Lower half of a telescopic leg; 240 a year, dry laboratory. Datum: lower ball centre, z up the leg, x outward, y right (mm).
- Ball shank: M3, z 9–16, with a 2.4 locknut at its root.
- Two crossed-roller ways: z 27–67, outer backs at y ±10.5, seats at x −2. M2 threads in the outer rails at y ±8.7, z 32, 42, 52, 62. Play must be adjustable to nil.
- Slide: 11.8 wide, enters from above. Lower stop: buffer 8 × 5 × 1.5, top at z 20. Upper stop: M2.5 screw from the right, x −0.1, z 57. Lock: countersunk M2 from either side, x −0.25, z 37.
- Motor bracket: seats at y −12.5 and x 3.5; M2 at x 0.5, z 47 and 57. The motor presses the slide's 10 wide front strip inward with 36 N at z 53.5.
- Readhead: 15 wide, x −17 to −7, z 31–67; M3 cross threads at x −12, z 38 and 62.

The ways lie in a T-slot, open at the top so that the slide can enter. Both rail seats are milled in one set-up with the front and the window, and so stay parallel. The left wall is the datum. The right one stands 0.3 mm back, and four M2 set screws push the rail across. The rail screws have 2.4 mm holes to allow that.

The motor's 36 N reaches the sides through rollers at 45 degrees, which spreads them with 18 N each way. The walls beside the ways are only about 2 mm thick. A yoke, 4 mm thick and 8 high, therefore joins the sides above z 67, and the readhead butts against it. A 5 mm cheek on the right takes the readhead's screws.

The window is 12.4 mm wide, 0.3 a side more than the slide, and its sill at z 18.5 carries the buffer. The solid toe below the sill takes the ball's shank. 6061 keeps the moving leg light and mills well from several sides.

The part in FreeCAD (millimetres):

```python
"""Carrier."""

import FreeCAD as App
import Part
from FreeCAD import Vector

CLEAR = {2: 2.2, 3: 3.4, 5: 5.5, 8: 9}
CBORE = {2: (4, 2.2), 5: (9.5, 5.4)}
SUNK_HEAD_D = 4.5
LEAD_IN = 0.5
SHOULDER = 9
NUT_H = 2.4
LEG_MID, LEG_TRAVEL = 100, 8  # ball to ball; stroke each way
OVERRUN_DOWN = 2.5
LEG_MIN = LEG_MID - LEG_TRAVEL - OVERRUN_DOWN
CARRIER_W, CARRIER_FRONT, CARRIER_BACK, CARRIER_TOP = 25, 3.5, -6.5, 67
CARRIER_BOTTOM = SHOULDER + NUT_H
CARRIER_TOE_W, CARRIER_TOE_BACK, CARRIER_KNEE = 17, -3.5, 26
WINDOW_W, WINDOW_CORNER = 12.4, 1.6
CHEEK_BACK, CHEEK_BOTTOM = -17, 33
YOKE_BACK, YOKE_TOP = -11, 75
RAIL_L = 40
RAIL_T = 4
WAY_W = 8.5
RAIL_HOLE = 1.8
RAIL_HOLES = (5, 15, 25, 35)
RAIL_SCREW_SEAT = (2.4, 4.2)  # hole and counterbore in the carrier: 0.2 each way for the preload screws to take up
SPINE_W, RAIL_SEAT = 4, -2
RAIL_BACK = RAIL_SEAT - RAIL_T
WAYS_W = SPINE_W + 2 * WAY_W
CAGE_X = RAIL_SEAT - RAIL_T / 2
RAIL_START = CARRIER_TOP - RAIL_L
OUTER_SCREW_Y = WAYS_W / 2 - RAIL_HOLE
RAIL_SCREW_Z = [RAIL_START + z for z in RAIL_HOLES]
PRELOAD_GAP = 0.3
CHANNEL_FLOOR = -7
CHANNEL_CORNER = 7.6
CHANNEL_LEFT, CHANNEL_RIGHT = -WAYS_W / 2, WAYS_W / 2 + PRELOAD_GAP
SLIDE_BOTTOM = -69
SLIDE_FRONT = 1.5
SLIDE_TOE = 0.5  # below rails and strip; it lands on the buffer
BUFFER_T = 1.5
WINDOW_BOTTOM = LEG_MIN + SLIDE_BOTTOM - SLIDE_TOE - BUFFER_T
SCALE_T = 0.2
SCALE_GAP = 0.8
STOP_THREAD = 2.5
STOP_X = -0.1
STOP_Z = 57
LOCK_THREAD = 2
LOCK_X = (RAIL_SEAT + SLIDE_FRONT) / 2
LOCK_Z = 37
READER_L = 36
READER_W = 15
READER_T = 10
READER_FACE = RAIL_BACK - SCALE_T - SCALE_GAP
READER_X, READER_Z = READER_FACE - READER_T / 2, CARRIER_TOP - READER_L / 2
READER_SCREW_Z = (READER_Z - 11, READER_Z + 13)
READER_PLAY, OPENING_CORNER = 0.3, 1.6
OPENING_LEFT = -READER_W / 2 - READER_PLAY
BRACKET_SCREW_X, BRACKET_SCREW_Z = 0.5, (47, 57)
SIDES = (-1, 1)


def section_x(x, points):
    """Face across x, from points in y and z."""
    corners = [Vector(x, y, z) for y, z in points]
    return Part.Face(Part.makePolygon(corners + corners[:1]))


def section_y(y, points):
    """Face across y, from points in x and z."""
    corners = [Vector(x, y, z) for x, z in points]
    return Part.Face(Part.makePolygon(corners + corners[:1]))


def bottom_corners(solid):
    """The two edges along x at the window's bottom."""
    return [e for e in solid.Edges
            if abs(e.CenterOfMass.z - WINDOW_BOTTOM) < 0.01 and abs(e.CenterOfMass.y) > 1]


half, toe = CARRIER_W / 2, CARRIER_TOE_W / 2

# the side, with the yoke and the cheek that holds the readhead
side = section_y(half, [
    (CARRIER_FRONT, CARRIER_BOTTOM), (CARRIER_FRONT, CARRIER_TOP), (RAIL_SEAT, CARRIER_TOP), (RAIL_SEAT, YOKE_TOP), (YOKE_BACK, YOKE_TOP),
    (YOKE_BACK, CARRIER_TOP), (CHEEK_BACK, CARRIER_TOP), (CHEEK_BACK, CHEEK_BOTTOM), (CARRIER_BACK, CHEEK_BOTTOM), (CARRIER_BACK, CARRIER_KNEE),
    (CARRIER_TOE_BACK, CARRIER_BOTTOM)])
carrier = side.extrude(Vector(0, -CARRIER_W, 0))

# the face, tapered toward the ball
front = section_x(CARRIER_FRONT, [
    (toe, CARRIER_BOTTOM), (half, CARRIER_KNEE), (half, YOKE_TOP), (-half, YOKE_TOP), (-half, CARRIER_KNEE), (-toe, CARRIER_BOTTOM)])
carrier = carrier.common(front.extrude(Vector(CHEEK_BACK - CARRIER_FRONT, 0, 0)))

# all but the cheek ends at the yoke's back
carrier = carrier.cut(Part.makeBox(-CHEEK_BACK, CARRIER_W, YOKE_TOP,
                                   Vector(YOKE_BACK + CHEEK_BACK, READER_W / 2 - CARRIER_W, 0)))

# opening for the readhead
right = READER_W / 2
p1 = Vector(CARRIER_BACK, OPENING_LEFT, 0)
p2 = Vector(CARRIER_BACK, right, 0)
p3 = Vector(CARRIER_BACK, right, CARRIER_TOP)
p4 = Vector(CARRIER_BACK, right - OPENING_CORNER, CARRIER_TOP + OPENING_CORNER)
p5 = Vector(CARRIER_BACK, right - 2 * OPENING_CORNER, CARRIER_TOP)
p6 = Vector(CARRIER_BACK, OPENING_LEFT + 2 * OPENING_CORNER, CARRIER_TOP)
p7 = Vector(CARRIER_BACK, OPENING_LEFT + OPENING_CORNER, CARRIER_TOP + OPENING_CORNER)
p8 = Vector(CARRIER_BACK, OPENING_LEFT, CARRIER_TOP)
outline = [Part.LineSegment(p1, p2), Part.LineSegment(p2, p3), Part.Arc(p3, p4, p5),
           Part.LineSegment(p5, p6), Part.Arc(p6, p7, p8), Part.LineSegment(p8, p1)]
opening = Part.Face(Part.Wire([g.toShape() for g in outline]))
carrier = carrier.cut(opening.extrude(Vector(CHEEK_BACK, 0, 0)))

# T-slot for the ways, flared at its mouth
channel = section_x(RAIL_SEAT, [
    (CHANNEL_LEFT, WINDOW_BOTTOM), (CHANNEL_RIGHT, WINDOW_BOTTOM), (CHANNEL_RIGHT, YOKE_TOP - LEAD_IN), (CHANNEL_RIGHT + LEAD_IN, YOKE_TOP),
    (CHANNEL_LEFT - LEAD_IN, YOKE_TOP), (CHANNEL_LEFT, YOKE_TOP - LEAD_IN)]).extrude(Vector(CHANNEL_FLOOR - RAIL_SEAT, 0, 0))
channel = channel.makeFillet(CHANNEL_CORNER, bottom_corners(channel))
carrier = carrier.cut(channel)

window = Part.makeBox(CARRIER_FRONT - CHANNEL_FLOOR, WINDOW_W, YOKE_TOP,
                      Vector(CHANNEL_FLOOR, -WINDOW_W / 2, WINDOW_BOTTOM))
window = window.makeFillet(WINDOW_CORNER, bottom_corners(window))
carrier = carrier.cut(window)

holes = []
for s in SIDES:
    for z in RAIL_SCREW_Z:
        at = Vector(CARRIER_FRONT, s * OUTER_SCREW_Y, z)
        holes.append(Part.makeCylinder(RAIL_SCREW_SEAT[0] / 2, CARRIER_FRONT - RAIL_SEAT, at, Vector(-1, 0, 0)))
        holes.append(Part.makeCylinder(RAIL_SCREW_SEAT[1] / 2, CBORE[2][1], at, Vector(-1, 0, 0)))
for z in RAIL_SCREW_Z:
    holes.append(Part.makeCylinder(2 / 2, half - CHANNEL_RIGHT, Vector(CAGE_X, half, z), Vector(0, -1, 0)))  # M2 preload screws
holes.append(Part.makeCylinder(STOP_THREAD / 2, half, Vector(STOP_X, half, STOP_Z), Vector(0, -1, 0)))  # M2.5 for the stop screw
for s in SIDES:  # M2, and the seat for the lock screw's head
    at = Vector(LOCK_X, s * half, LOCK_Z)
    holes.append(Part.makeCylinder(LOCK_THREAD / 2, half, at, Vector(0, -s, 0)))
    holes.append(Part.makeCone(SUNK_HEAD_D / 2, 0, SUNK_HEAD_D / 2, at, Vector(0, -s, 0)))
for z in READER_SCREW_Z:
    holes.append(Part.makeCylinder(CLEAR[3] / 2, half, Vector(READER_X, half, z), Vector(0, -1, 0)))
for z in BRACKET_SCREW_Z:
    holes.append(Part.makeCylinder(2 / 2, half, Vector(BRACKET_SCREW_X, -half, z), Vector(0, 1, 0)))  # M2
holes.append(Part.makeCylinder(3 / 2, WINDOW_BOTTOM))  # M3 for the joint's shank
for hole in holes:
    carrier = carrier.cut(hole)

result = carrier.removeSplitter()
Part.show(result)
```
